Two geared motors, roll and pitch, share one housing in a walking robot's hip. The left housing's inner half is needed, 3,000 a year.

Datum: hip pitch axis in the leg's middle plane; x down, y back, z outward. The outer half joins at z = 9 and brings three 2.2 mm screws, reaching 5 mm, at (−41.4, 2), (−41.4, 13) and (15.4, 9).

- Pitch motor: axis along z, body 22 mm wide, y = −11 to 29, face at z = −15.5 with screw holes at x = ±8, y = 26. A 17 mm horn faces inward; the thigh's cheek turns at z = −20, and reaches up to x = −13 beside the roll motor.
- Roll motor: axis along y at x = −26, z = 9; body 22 mm wide, y = −3.5 to 29, inward to z = −20; 17 mm horn forward, hinge screw with a 6.2 mm collar at the back.
- The yoke's cheeks pass at y = −8 and 32 and reach 11.2 mm below the roll axis; the bridge that joins them lies 21.6 mm above it.
- Leads, up to 2.8 mm thick: one comes from above into the roll motor's socket, 10.8 mm wide, at y = 21.8, z = 8. One runs between the motors to the pitch motor's upper socket at y = 1, z = 9.8, and one leaves downward from the socket opposite.
- The robot's middle, where this hip's room ends, is at z = −32.
- Loads: 1 N m about the roll axis on one leg, 2.1 N m at either motor's stall. On one leg the roll motor gives off 4 W, 2 W on average, through its metal case at y = 10 to 25.

The whole robot hangs on this housing at every step, beside a warm motor. That calls for 30% glass-filled nylon, moulded with 1.75 mm floors and side walls that the drafts leave 1.35 to 1.65 mm thick.

Left solid, the wall between the two motors would be 4 mm thick, and would sink or hold voids where it should grip their cases. So four recesses 2.25 mm deep in its pitch motor side, beside the roll motor and open to the parting, leave it 1.5 to 1.9 mm thick. Between them stand ribs, 1.1 mm thick at the foot, that bear on the case. Ahead of the roll motor the wall would still be over 3 mm thick, so a fifth recess, 1.55 mm deep, thins it to 1.6 mm.

The half is two joined tubs, one round each motor. The pitch motor's pocket is 0.02 mm tight on each side, and two screws through the floor draw the motor down, so its case can't rock. The roll motor's is 0.02 mm tight only at the end wall. It widens toward the parting, so its plain walls leave the case's flanks free by 0.01 mm near that wall and by 0.23 mm at the parting. With 0.05 mm of moulding scatter a side, the case could then rock by about 0.2° each way. So four crush ribs run 7 mm up the side walls from the end wall, at y = 8.3 and 26.5, where the case is widest. They reach 0.07 to 0.1 mm into the case's width on each side, more than the scatter can take away. The outer half's designer is asked for the same four, 6 mm long, by that half's end wall; without them the case can still rock by about 0.1° each way. A 20.4 mm opening clears the pitch motor's horn, and half-openings at the parting clear the roll motor's horn and hinge screw.

The three joining screws bite into flanges 8 mm thick, deep enough for their 5 mm. The flanges flare where they run into the wall, to spread the pull. The wide one over the roll motor is cored out between its screws, so that it doesn't sink.

Four slots, 2.4 mm wide, open the end wall over the roll motor's metal case. They help little: they bare 1.2 cm² of it, which sheds about 0.1 W even at 90 °C above the air (at 10 W/m²K). Nearly all of the 2 W goes through the nylon, which spreads heat only some 7 mm past the metal. So it leaves from about 27 cm² of wall, which can get 74 °C above the air, too hot to touch, and the metal behind it about 90 °C. Before the mould is cut, a walking prototype must show how hot this wall gets.

The part in FreeCAD (millimetres):

```python
"""Left inner hip housing."""

import math
import FreeCAD as App
import Part
from FreeCAD import Vector

HIP_DROP = 26
HIP_OUT = 9
HIP_AHEAD = 12
DRAFT = 0.7
PLAY = 0.05
BOSS_D = 5
CLEAR_D = 2.4
HARD_PILOT_D = 1.9  # in polycarbonate and glass-filled nylon
NIP = 0.02
POCKET_LEAD_IN = 0.5
SERVO_NOSE, SERVO_TAIL, SERVO_W, SERVO_CORNER = 11, 29, 22, 3
SERVO_BACK, SERVO_SEAM, MOTOR_FACE, DECK, SERVO_TOP, HORN_FACE = -17, -13, 1, 2.2, 15.5, 20
CASE_DRAFT = 0.6
MOUNT_SCREWS = [(SERVO_TAIL - SERVO_CORNER, y) for y in (SERVO_CORNER - SERVO_W / 2, SERVO_W / 2 - SERVO_CORNER)]
SOCKET_X = 1
SOCKET_W = 10.8
CORE = 19
HORN_GAP_D = 20.4
PIN_GAP_D = 7
HIP_WALL, HIP_LUG, HIP_LUG_T = 1.75, 15.4, 8
HIP_SCREWS = [(-HIP_DROP - HIP_LUG, 2), (-HIP_DROP - HIP_LUG, 13), (HIP_LUG, 9)]
HIP_EAR_R, HIP_EAR_FLARE = 3, 2
HIP_VENT_X, HIP_VENT_W = (-6, -2, 2, 6), 2.4  # from the roll axis
HIP_RECESSES = [(-12.4, -8, -4.5), (-13.1, -2.5, 4.4), (-13.1, 5.5, 13.9), (-13.1, 15, 23.4), (-13.1, 24.5, 27.5)]  # bottom, and span along y
HIP_CRUSH = (1, 0.15, 7)  # diameter, bite at the foot, length


def peg(at, d, z0, z1, draft=0.0):
    """A round along Z, d across at z0, that narrows toward z1 by the draft."""
    height = abs(z1 - z0)
    base, way = Vector(at[0], at[1], z0), Vector(0, 0, 1 if z1 > z0 else -1)
    if draft:
        return Part.makeCone(d / 2, d / 2 - height * math.tan(math.radians(draft)), height, base, way)
    return Part.makeCylinder(d / 2, height, base, way)


def outline(corners, z=0.0, inset=0.0):
    """A closed line at height z through corners (x, y) or (x, y, radius), set in by inset."""
    points = [Vector(c[0], c[1], z) for c in corners]
    way = math.copysign(1, sum(a.cross(b).z for a, b in zip(points, points[1:] + points[:1])))
    bends = []
    for k, corner in enumerate(corners):
        into = (points[k] - points[k - 1]).normalize()
        out = (points[(k + 1) % len(points)] - points[k]).normalize()
        turn = math.atan2(into.cross(out).z, into.dot(out))
        tip = points[k] + Vector(0, 0, way).cross(into + out) * (inset / (1 + into.dot(out)))
        if len(corner) > 2 and corner[2]:
            radius = max(corner[2] - inset * way * math.copysign(1, turn), 0.3)
            reach = radius * math.tan(abs(turn) / 2)
            middle = tip + (out - into).normalize() * (radius * (1 / math.cos(turn / 2) - 1))
            bends.append((tip - into * reach, middle, tip + out * reach))
        else:
            bends.append((tip,))
    edges = []
    for bend, after in zip(bends, bends[1:] + bends[:1]):
        if len(bend) > 1:
            edges.append(Part.Arc(*bend).toShape())
        edges.append(Part.LineSegment(bend[-1], after[0]).toShape())
    return Part.Wire(edges)


def prism(corners, z0, z1, draft):
    """The outline drawn from z0 to z1, narrowing that way by the draft."""
    lean = abs(z1 - z0) * math.tan(math.radians(draft))
    return Part.makeLoft([outline(corners, z0), outline(corners, z1, lean)], True, True)


def oblong(x0, x1, y0, y1, radius=0):
    return [(x0, y0, radius), (x1, y0, radius), (x1, y1, radius), (x0, y1, radius)]


def tub(corners, bottom, edge):
    """A drafted block from the parting down to its bottom, the bottom edge rounded."""
    block = prism(corners, HIP_OUT, bottom, DRAFT)
    return block.makeFillet(edge, [e for e in block.Edges if e.CenterOfMass.z < bottom + 0.01])


def rib(x0, x1, y0, y1, tip, root, radius=0):
    """A rib or pocket that widens from tip to root."""
    return prism(oblong(x0, x1, y0, y1, radius), tip, root, -0.5)


def servo_plan(place):
    """The outline and height of the floor of a smart motor's pocket, and the pocket's draft.
    A motor that stands upright is wedged on the taper of its cover; one that lies down is nipped only at its end, and needs crush ribs on its flanks."""
    upright = abs(place.Rotation.multVec(Vector(0, 0, 1)).z) > 0.5
    ends = 0 if upright else PLAY + NIP
    box = App.BoundBox()
    box.add(place.multVec(Vector(-SERVO_NOSE, -SERVO_W / 2, SERVO_BACK - ends)))
    box.add(place.multVec(Vector(SERVO_TAIL, SERVO_W / 2, SERVO_TOP + ends)))
    floor, inset, radius, draft = box.ZMin + NIP, NIP, 0, 0.5
    if upright:
        floor, radius, draft = box.ZMin, SERVO_CORNER - 0.6, CASE_DRAFT
        inset += (SERVO_TOP - DECK) * math.tan(math.radians(CASE_DRAFT))
    return oblong(box.XMin + inset, box.XMax - inset, box.YMin + inset, box.YMax - inset, radius), floor, draft


def servo_pocket(place, mouth):
    """The pocket of a smart motor at that place, open toward the parting, with a lead-in at the height of its mouth."""
    plan, floor, draft = servo_plan(place)
    throat = mouth - POCKET_LEAD_IN
    wide = abs(floor - throat) * math.tan(math.radians(draft))
    rings = [(floor, 0), (throat, -wide), (mouth + 0.1, -wide - POCKET_LEAD_IN), (mouth + 2, -wide - POCKET_LEAD_IN - PLAY)]
    return Part.makeLoft([outline(plan, z, inset) for z, inset in rings], True, True)


def mount_spots(place):
    """Where the inner half of a link is screwed to the gear cover of this motor."""
    return [place.multVec(Vector(x, y, 0)) for x, y in MOUNT_SCREWS]


def horn_gap(place):
    return peg((0, 0), HORN_GAP_D, SERVO_TOP - 1, HORN_FACE + 2).transformed(place.toMatrix())


def pin_gap(place):
    return peg((0, 0), PIN_GAP_D, SERVO_BACK + 1, -HORN_FACE - 2).transformed(place.toMatrix())


def frame(origin, x_dir, z_dir):
    return App.Placement(origin, App.Rotation(x_dir, z_dir.cross(x_dir), z_dir, "ZXY"))


HIP_PITCH_SERVO = frame(Vector(0, 0, 0), Vector(0, 1, 0), Vector(0, 0, -1))
HIP_ROLL_SERVO = frame(Vector(-HIP_DROP, HIP_AHEAD, HIP_OUT), Vector(0, 0, -1), Vector(0, -1, 0))


def hip_skin():
    half, back = SERVO_W / 2 + HIP_WALL, SERVO_TAIL + HIP_WALL
    pitch = tub([(-half - 1.5, -half, 4.5), (half, -half, 4.5), (half, back, 4.5), (-half - 1.5, back, 2.6)], -SERVO_TOP - HIP_WALL, 2)
    roll = oblong(-HIP_DROP - half, half - HIP_DROP, HIP_AHEAD - SERVO_TOP - HIP_WALL, back + 0.2, 1.5)
    return pitch.fuse(tub(roll, HIP_OUT - SERVO_TAIL - HIP_WALL, 1)).removeSplitter()


def hip_ears():
    """Outlines of the flange over the roll motor and of the ear under the pitch motor; both flare into the wall."""
    (x0, y0), (_, y1), (x1, y2) = HIP_SCREWS
    root, r = HIP_LUG - SERVO_W / 2 - 1, HIP_EAR_R
    return [
        [(x + way * r, low - r, r - 0.2), (x - way * root, low - r - HIP_EAR_FLARE), (x - way * root, high + r + HIP_EAR_FLARE), (x + way * r, high + r, r - 0.2)]
        for x, way, low, high in ((x0, -1, y0, y1), (x1, 1, y2, y2))]


def hip_notches():
    """Horn and idler of the roll motor; the ways of the leads: in at the roll motor's plug, across and out at the bottom."""
    deep = SOCKET_W / 2 + SOCKET_X
    ways = [((-HIP_DROP - 16, -HIP_DROP - 8, 19, 25), deep), ((8, 16, -5, 3.8), 4), ((-HIP_DROP + 9, -9, -3, 25), 5)]
    (x, low), (_, high), _ = HIP_SCREWS
    hollow = (x - 1.4, x + 2.5, low + BOSS_D / 2, high - BOSS_D / 2)
    ways.append((hollow, HIP_LUG_T - HIP_WALL))  # the thick flange is cored between its screws
    return [horn_gap(HIP_ROLL_SERVO), pin_gap(HIP_ROLL_SERVO), *(rib(*at, HIP_OUT - depth, HIP_OUT + 1) for at, depth in ways)]


def hip_vents():
    """Slots in the inner half, over the aluminium round the roll motor's can."""
    span, tail = (HIP_AHEAD - MOTOR_FACE, HIP_AHEAD - SERVO_SEAM - 1), HIP_OUT - SERVO_TAIL
    return [rib(x - HIP_DROP - HIP_VENT_W / 2, x - HIP_DROP + HIP_VENT_W / 2, *span, tail - HIP_WALL - 0.5, tail + 0.5, 1) for x in HIP_VENT_X]


def hip_recesses():
    """Thin the wall between the motors from the pitch motor's side; the ribs left between them bear on its case."""
    return [rib(x, 1 - SERVO_W / 2, y0, y1, 0.5 - SERVO_TOP, HIP_OUT + 1) for x, y0, y1 in HIP_RECESSES]


def hip_crush_ribs():
    """Rounded ribs on the side walls of the roll motor's pocket, by its end wall, where the motor's two covers are widest."""
    (d, bite, long), foot = HIP_CRUSH, HIP_OUT - SERVO_TAIL
    out, spots = SERVO_W / 2 - bite + d / 2, (HIP_AHEAD - DECK - 1.5, HIP_AHEAD - SERVO_SEAM + 1.5)
    ribs = [peg((out - HIP_DROP, y), d, foot - 0.5, foot + long, 0.5) for y in spots]
    return ribs + [r.mirror(Vector(-HIP_DROP, 0, 0), Vector(1, 0, 0)) for r in ribs]


def make_hip_housing():
    """Half of the two-axis hip unit: the roll motor lies across above the pitch motor."""
    housing = hip_skin()
    housing = housing.fuse([prism(ear, HIP_OUT, HIP_OUT - HIP_LUG_T, 1) for ear in hip_ears()]).removeSplitter()
    housing = housing.cut([servo_pocket(place, HIP_OUT) for place in (HIP_PITCH_SERVO, HIP_ROLL_SERVO)])
    housing = housing.cut(hip_notches())
    housing = housing.cut(horn_gap(HIP_PITCH_SERVO))
    housing = housing.cut([peg(at, HARD_PILOT_D, HIP_OUT, HIP_OUT - HIP_LUG_T) for at in HIP_SCREWS])
    screws = [peg(at, CLEAR_D, -SERVO_TOP, -CORE) for at in mount_spots(HIP_PITCH_SERVO)]
    housing = housing.cut(screws + hip_vents() + hip_recesses())
    return housing.fuse(hip_crush_ribs()).removeSplitter()


result = make_hip_housing()
Part.show(result)
```
